Main frame of an air-over-oil cylinder that pushes a spindle's drawbar; 4,000 a year. Datum: centre of the mounting face; heights upward, in mm.
- Machine: four M10, 88 square.
- Gland, from below: M64 x 1.5 to 7.5, shoulder at 10, seats 58 and 54 to 64.
- Ram: shank 49.4; head 62.7 stops at 180.
- Oil cylinder: 72 seat from 181, flange at 238.5, nine M6 on 83 from 35°, air hole (38.5, -14).
- Bleed nipple: 8, toward +y at 219.7.
- Barrel: bore 100, end at 233, four M8, 88 square, duct (48, 31.5).
- Return-air tube: 8, at (24, 35), on an M10 x 1 plug from 3 to 11; an M6 plug shuts its cross drilling toward +y, at x 22, height 19.5.
- Valve: NAMUR, x 57, height 212.
- Oil cup, x -57: two M5 47 apart at 206, spout at 219.7.
- Ram's arm: 16 wide, toward -y, heights 66 to 108.
- Switches: M4 pairs 25.4 apart at (1.8, -43, 56), (-1.8, -43, 177).
- Load: 62 kN, oil cylinder and barrel to foot or ram's stop.

Two large ends joined by a slim column, with pads on several sides, suit a casting. At 4,000 a year a gravity die pays, and A356 in T6 yields at about 185 MPa. The bores are cored from both ends, the outside is drafted toward four sides, and the fits are machined.

The column is 66 mm across with ribs, and flares round the oil cylinder's seat. A 20 mm window lets the arm out. Beside its lower end at least 1,010 mm² remain without the ribs: 62,300 / 1,010 = 62 MPa, and the rounded corners keep the peak down.

The ram stops on a ledge that blends into the seat's wall with R5. Its contact ring, 53.6 to 61.9 mm, takes 83 MPa. The foot is 36 mm thick, with the M10 heads sunk to z 24. A slanted 5.5 mm drilling joins the valve's port to the barrel's duct without an outside pipe.

The model, in build123d:

```python
"""Body."""

from math import hypot, radians, tan
from build123d import *

AIR_BORE, STROKE = 100, 13
SPIGOT_PLAY = 0.1
FOOT = 110
FOOT_H = 36
FOOT_R = 11
DRAFT = 2
FOOT_FALL, FOOT_REACH = 2, 80  # the foot's top falls outward, for draft
SQUARE = 88  # foot bolts and barrel screws
BOLT_HOLE, BOLT_BORE, BOLT_SEAT = 11, 17, 24  # for the machine's M10 socket screws
COLUMN_D, RIB_X, RIB_W, FACE_Y, FACE_W = 66, 40, 8, 35, 32
WINDOW_W, WINDOW_Z, WINDOW_H = 20, 103.5, 85  # its sill lies under the gland's rim, and drains it
BLISTER_AT, BLISTER_R, BLISTER_Z, BLISTER_H = 29.5, 14, 167.5, 42
FLANGE_Z, FLANGE_D, FLANGE_EARS, TOP_Z = 189, 98, (33, 22), 233
EAR_ROOT, EAR_TIP = 84, 150  # the flange's ears slope between these diameters
PAD_X, VALVE_PAD_W, CUP_PAD_W, CUP_PAD_Z = 57, 68, 60, 196
VALVE_Z, NAMUR_Y, NAMUR_Z, PORT_D = 212, 24, 32, 8  # NAMUR pad, VDI/VDE 3845
PORT_DEPTHS = (13, 17.5)
M5_TAP = 9.5
SWITCH_TAP = 8.4
RISER = (38.5, -14)  # from port B up to the room under the air piston
SWITCH_Y, SWITCH_X, SWITCH_PITCH, SWITCH_Z = 43, 1.8, 25.4, (56, 177)
CUP_Z, CUP_PITCH, CUP_SCREW_Z = 203, 47, 3
ROOF_Z, SEAT_D, FLOOR_R = 208, 72, 5  # the oil cylinder's seat, which blends into the ram's stop
PORT_Z, SPOUT_HOLE, BLEED_HOLE = 219.7, 10, 9  # the cup's spout and the bleed nipple pass through to the oil cylinder
GLAND_THREAD, GLAND_THREAD_H, GLAND_SEATS, GALLERY_TOP = 64, 7.5, (58, 54), 25.5  # stepped, so that no O-ring rubs over the drilling
RELIEF, CORE_D, CORE_END = 2.5, (51.6, 53.6), 65  # thread relief and the cored middle bore
TUBE_AT = (24, 35)
TUBE_D = 8
TUBE_NOTCH_Z = 172
TUBE_HOLE, PLUG_SUNK, PLUG_L, TUBE_SEAT_Z = 8.5, 3, 8, (23, 34.3)  # the tube stands on the foot plug, under the oil cylinder's flange
RETURN_X, RETURN_Z, RETURN_END = 22, 19.5, 10  # drilling from the tube to the gland
BARREL_D = 108
LOBE_W = 20
ROOT_R = 4
LEAD_IN = 0.5
DUCT_AT, DUCT_LOBE, DUCT_D, DUCT_SEAL = (48, 31.5), (46, 32.5), 6, 12
SLANT_D, SLANT_SPOT = 5.5, (6.5, 3.5)  # from the duct to port A; its spot face lies within the O-ring
RECESS = 1.15  # for face O-rings of 1.5
SPIGOT_H, SPIGOT_GROOVE = 5.5, (96.8, 1.4, 2.65)  # grooves are (diameter, z, width)
SCREW_HOLE = 9
SCREW_BORE = 14
SCREW_GRIP = 8.5
CYLINDER_PCD = 83
CYLINDER_SCREWS = 9
CYLINDER_TURN = 35
CYLINDER_TAP = 16
SPIGOT_Z = TOP_Z + SPIGOT_H
HEAD_H = 15
FLOOR_Z = ROOF_Z - HEAD_H - STROKE
CUT = Mode.SUBTRACT
CORNERS = [(x * SQUARE / 2, y * SQUARE / 2) for x, y in ((1, 1), (-1, 1), (-1, -1), (1, -1))]
SWITCH_SCREWS = [(side * SWITCH_X + s * SWITCH_PITCH / 2, z) for side, z in zip((1, -1), SWITCH_Z) for s in (-1, 1)]
NAMUR_SCREWS = [(y * NAMUR_Y / 2, VALVE_Z + z * NAMUR_Z / 2) for y, z in ((-1, 1), (1, -1), (1, 1), (-1, -1))]
CYLINDER_CIRCLE = [(p.position.X, p.position.Y) for p in PolarLocations(CYLINDER_PCD / 2, CYLINDER_SCREWS, CYLINDER_TURN)]


def turned(*points):
    """A solid of revolution about z through (diameter, z) points; a third value rounds that corner."""
    with BuildPart() as piece:
        with BuildSketch(Plane.XZ) as section:
            Polygon(*[(d / 2, z) for d, z, *_ in points], align=None)
            for d, z, radius in (p for p in points if len(p) == 3):
                fillet(section.vertices().sort_by_distance((d / 2, z))[0], radius)
        revolve(axis=Axis.Z)
    return piece.part


def ring(d1, z, width, d2):
    return turned((d1, z), (d2, z), (d2, z + width), (d1, z + width))


def drilled(at, along, *steps, point=True, above=1):
    """The room of a hole from above its mouth, in (diameter, depth) steps, with the drill's point."""
    tops = [-above] + [depth for _, depth in steps]
    wall = [p for (d, depth), top in zip(steps, tops) for p in ((d, top), (d, depth))]
    return turned((0, -above), *wall, (0, tops[-1] + 0.3 * steps[-1][0] * point)).moved(Plane(at, z_dir=along).location)


def lobes(corners, duct):
    """A lobe out to each corner screw; the first is widened for the air duct."""
    with BuildSketch() as outline:
        Circle(45)
        for x, y in corners:
            SlotCenterPoint((0.6 * x, 0.6 * y), (x, y), LOBE_W)
        if duct:
            SlotCenterPoint((Vector(DUCT_LOBE) + Vector(CORNERS[0])) / 2, DUCT_LOBE, LOBE_W)
    return outline.sketch


def ears(corners, duct, heights, cone):
    """Drafted lobes on z = 0 with sloping tops (heights at the root and at the tip), blended into a cone (diameter, height)."""
    with BuildPart() as piece:
        with BuildSketch():
            add(lobes(corners, duct))
        extrude(amount=heights[0], taper=DRAFT)
        add(turned((0, 0), (EAR_TIP, 0), (EAR_TIP, heights[1]), (EAR_ROOT, heights[0]), (0, heights[0])), mode=Mode.INTERSECT)
        slope = piece.faces().filter_by(lambda f: 0.9 < f.normal_at().Z < 0.99).edges()
        fillet(slope.filter_by(lambda e: hypot(e.center().X, e.center().Y) > 52), 1.2)
        if not duct:
            with BuildSketch():
                add(lobes(CORNERS[:1], True))
            extrude(amount=cone[1], taper=DRAFT)
        add(turned((0, 0), (BARREL_D, 0), cone, (0, cone[1])))
        on_cone = lambda p: 0.1 < p.Z < cone[1] - 0.1 and abs(p.Y) > 1 and abs(2 * hypot(p.X, p.Y) - BARREL_D + (BARREL_D - cone[0]) * p.Z / cone[1]) < 0.04
        fillet([e for e in piece.edges() if all(on_cone(e @ t) for t in (0.2, 0.5, 0.8))], ROOT_R)
    return piece.part


def body_form():
    """The outside of the body, drafted toward four sides."""
    with BuildPart() as flange:
        add(ears(CORNERS, True, FLANGE_EARS, (FLANGE_D, TOP_Z - FLANGE_Z)).mirror(Plane.XY.offset(TOP_Z / 2)))
        add(turned((0, FLANGE_Z - 1.3), (FLANGE_D, FLANGE_Z), (0, FLANGE_Z)))
        for side, width, z in ((1, VALVE_PAD_W, FLANGE_Z + 1.5), (-1, CUP_PAD_W, CUP_PAD_Z)):
            with BuildSketch(Plane.YZ.offset(side * PAD_X)), Locations((0, z)):
                RectangleRounded(width, 60, 3, align=(Align.CENTER, Align.MIN))
            extrude(amount=-side * 27, taper=-DRAFT)
        split(bisect_by=Plane.XY.offset(TOP_Z), keep=Keep.BOTTOM)
    with BuildPart() as form:
        with BuildSketch():
            RectangleRounded(FOOT, FOOT, FOOT_R)
        extrude(amount=FOOT_H, taper=DRAFT)
        add(turned((0, 0), (2 * FOOT_REACH, 0), (2 * FOOT_REACH, FOOT_H - FOOT_FALL), (0, FOOT_H)), mode=Mode.INTERSECT)
        with BuildSketch(Plane.XY.offset(1)) as column:
            Circle(COLUMN_D / 2)
            for turn, out, width in ((0, RIB_X, RIB_W), (90, RIB_X, RIB_W), (180, RIB_X, RIB_W), (270, FACE_Y, FACE_W)):
                with PolarLocations(out, 1, turn):
                    Polygon((0, -width / 2), (0, width / 2), (-15, width / 2 + 1.5), (-15, -width / 2 - 1.5), align=None)
            fillet([v for v in column.vertices() if hypot(v.X, v.Y) > COLUMN_D / 2 + 1], 1.5)
            fillet([v for v in column.vertices() if hypot(v.X, v.Y) < COLUMN_D / 2 + 0.01 and abs(v.Y) > 1], 4)
        extrude(amount=FLANGE_Z)
        fillet([e for e in form.edges() if FOOT_H - 2 < e.center().Z < FOOT_H and hypot(e.center().X, e.center().Y) < RIB_X + 2], 3)
        with BuildSketch(Plane.XZ):  # the column flares round the oil bore
            with BuildLine():
                ThreePointArc((COLUMN_D / 2 - 1, 135), (36, 156), (44, FLANGE_Z + 1))
                Polyline((44, FLANGE_Z + 1), (0, FLANGE_Z + 1), (0, 135), (COLUMN_D / 2 - 1, 135))
            make_face()
        revolve(axis=Axis.Z)
        with BuildPart(mode=Mode.PRIVATE) as blister:
            with BuildSketch(Plane.XZ):
                with BuildLine():
                    tip = EllipticalCenterArc((0, BLISTER_Z), BLISTER_R, BLISTER_H, start_angle=270, arc_size=90)
                    Polyline(tip @ 1, (BLISTER_R, FLANGE_Z + 2), (0, FLANGE_Z + 2), tip @ 0)
                make_face()
            revolve(axis=Axis.Z)
        with PolarLocations(BLISTER_AT, 4, 45):
            add(blister.part.rotate(Axis.Z, 180))
        add(flange.part)
        with BuildSketch(Plane.YZ):  # room for the upper switch
            Polygon((1.2 - SWITCH_Y, 150), (1.2 - SWITCH_Y, 198), (-60, 202), (-60, 150), align=None)
        extrude(amount=32, both=True, mode=CUT)
        with BuildSketch(Plane.XZ.offset(SWITCH_Y)), Locations(SWITCH_SCREWS):
            Circle(5)
        extrude(amount=-18, taper=-4)
        with BuildSketch(Plane.XZ.offset(20)), Locations((0, WINDOW_Z)):
            RectangleRounded(WINDOW_W - 1, WINDOW_H, 9)
        extrude(amount=25, taper=-DRAFT, mode=CUT)
        with BuildSketch(Plane.XY.offset(120)), Locations(TUBE_AT):  # room for the side tube
            Circle(TUBE_D / 2 + 0.8)
            Polygon((-4.7, -0.5), (4.7, -0.5), (6.5, 15), (-6.5, 15), align=None)
        extrude(amount=TUBE_NOTCH_Z - 120, mode=CUT)
        with BuildPart(mode=Mode.PRIVATE) as scoop:
            for z, deep, long in ((24.5, 1, 58), (28, 12, 62), (FOOT_H, 21, 71)):
                with BuildSketch(Plane.XY.offset(z)):
                    Rectangle(deep, long)
            loft()
        with PolarLocations(FOOT / 2 - 0.2, 4):
            add(scoop.part, mode=CUT)
        with BuildSketch(Plane.XZ.offset(FOOT / 2)), Locations((0, 12.5)):  # name panel
            RectangleRounded(52, 13, 1.5)
        extrude(amount=-2.2, taper=15, mode=CUT)
    return form.part


SPIGOT = [(AIR_BORE - SPIGOT_PLAY, 0), (AIR_BORE - SPIGOT_PLAY, SPIGOT_H - 0.5), (AIR_BORE - 1, SPIGOT_H)]
GLAND_RELIEF = (GLAND_THREAD + 0.4, GLAND_THREAD_H, RELIEF)
GLAND_SHOULDER = GLAND_THREAD_H + RELIEF
UPPER_BORE = [(SEAT_D + 1.2, SPIGOT_Z), (SEAT_D, SPIGOT_Z - 1.2), (SEAT_D, FLOOR_Z, FLOOR_R), (CORE_D[1], FLOOR_Z)]
LOWER_BORE = [(GLAND_THREAD, 0), (GLAND_THREAD, GLAND_SHOULDER), (GLAND_SEATS[0] + 1.2, GLAND_SHOULDER), (GLAND_SEATS[0], GLAND_SHOULDER + 1.2), (GLAND_SEATS[0], GALLERY_TOP),
              (GLAND_SEATS[1], GALLERY_TOP + 4), (GLAND_SEATS[1], CORE_END - 0.5), (CORE_D[0], CORE_END + 2)]
TUBE_CONE = (TUBE_HOLE / 2 + LEAD_IN) / tan(radians(30))  # lead-in for the side tube's O-rings
TUBE_Z = PLUG_SUNK + PLUG_L
DUCT_MOUTH = Vector(*DUCT_AT, TOP_Z - RECESS)
DUCT_DRILL = Vector(DUCT_AT[0], NAMUR_Y / 2, VALVE_Z) - DUCT_MOUTH  # slants from the O-ring's recess to port A

with BuildPart() as body:
    add(body_form())
    add(turned((0, 0), *SPIGOT, (0, SPIGOT_H)).moved(Pos(0, 0, TOP_Z)))
    add(ring(*SPIGOT_GROOVE, AIR_BORE + 1).moved(Pos(0, 0, TOP_Z)), mode=CUT)
    add([turned((0, SPIGOT_Z), *UPPER_BORE, *LOWER_BORE[::-1], (0, 0)), ring(*GLAND_RELIEF, 0)], mode=CUT)
    for x, y in CORNERS:
        add([ring(BOLT_HOLE, 0, BOLT_SEAT, 0).moved(Pos(x, y)), ring(BOLT_BORE, BOLT_SEAT, FOOT_H - BOLT_SEAT, 0).moved(Pos(x, y)),
             drilled((x, y, 201), (0, 0, 1), (SCREW_BORE, TOP_Z - SCREW_GRIP - 201), (SCREW_HOLE, TOP_Z - 201), point=False)], mode=CUT)
    holes = [drilled((x, -SWITCH_Y, z), (0, 1, 0), (4, SWITCH_TAP), (3.3, SWITCH_TAP + 1.1), point=False) for x, z in SWITCH_SCREWS]
    holes += [drilled((PAD_X, y, z), (-1, 0, 0), (5, M5_TAP), (4.2, M5_TAP + 2)) for y, z in NAMUR_SCREWS]
    holes += [drilled((-PAD_X, s * CUP_PITCH / 2, CUP_Z + CUP_SCREW_Z), (1, 0, 0), (5, M5_TAP), (4.2, M5_TAP + 2)) for s in (-1, 1)]
    holes += [drilled((x, y, SPIGOT_Z), (0, 0, -1), (6, CYLINDER_TAP), (5, CYLINDER_TAP + 2)) for x, y in CYLINDER_CIRCLE]
    holes += [
        drilled((PAD_X, NAMUR_Y / 2, VALVE_Z), (-1, 0, 0), (PORT_D, PORT_DEPTHS[0])),  # port A, up to the duct
        drilled(DUCT_MOUTH, DUCT_DRILL, SLANT_SPOT, (SLANT_D, DUCT_DRILL.length), above=SLANT_SPOT[0]),
        drilled((*DUCT_AT, TOP_Z), (0, 0, -1), (DUCT_SEAL, RECESS), point=False),
        drilled((PAD_X, -NAMUR_Y / 2, VALVE_Z), (-1, 0, 0), (PORT_D, PORT_DEPTHS[1])),  # port B, up under the air piston
        drilled((*RISER, SPIGOT_Z), (0, 0, -1), (DUCT_D, SPIGOT_Z - VALVE_Z + 1)),
        drilled((*TUBE_AT, SPIGOT_Z), (0, 0, -1), (TUBE_HOLE, SPIGOT_Z - TUBE_NOTCH_Z)),  # return air
        drilled((*TUBE_AT, 0), (0, 0, 1), (10.5, PLUG_SUNK), (10, TUBE_Z + 3), (9, TUBE_SEAT_Z[0]), (TUBE_HOLE, FOOT_H)),
        *[turned((0, -TUBE_CONE), (TUBE_HOLE + 2 * LEAD_IN, 0), (0, 0)).moved(Pos(*TUBE_AT, z)) for z in (SPIGOT_Z, TUBE_SEAT_Z[1] + LEAD_IN / tan(radians(30)))],
        drilled((RETURN_X, FOOT / 2, RETURN_Z), (0, -1, 0), (6, 9), (5, FOOT / 2 - RETURN_END)),
        drilled((-PAD_X, 0, PORT_Z), (1, 0, 0), (SPOUT_HOLE, PAD_X - SEAT_D / 2 + 1)),
        drilled((0, BARREL_D / 2, PORT_Z), (0, -1, 0), (BLEED_HOLE, (BARREL_D - SEAT_D) / 2 + 1))]
    add(holes, mode=CUT)

result = body.part
```
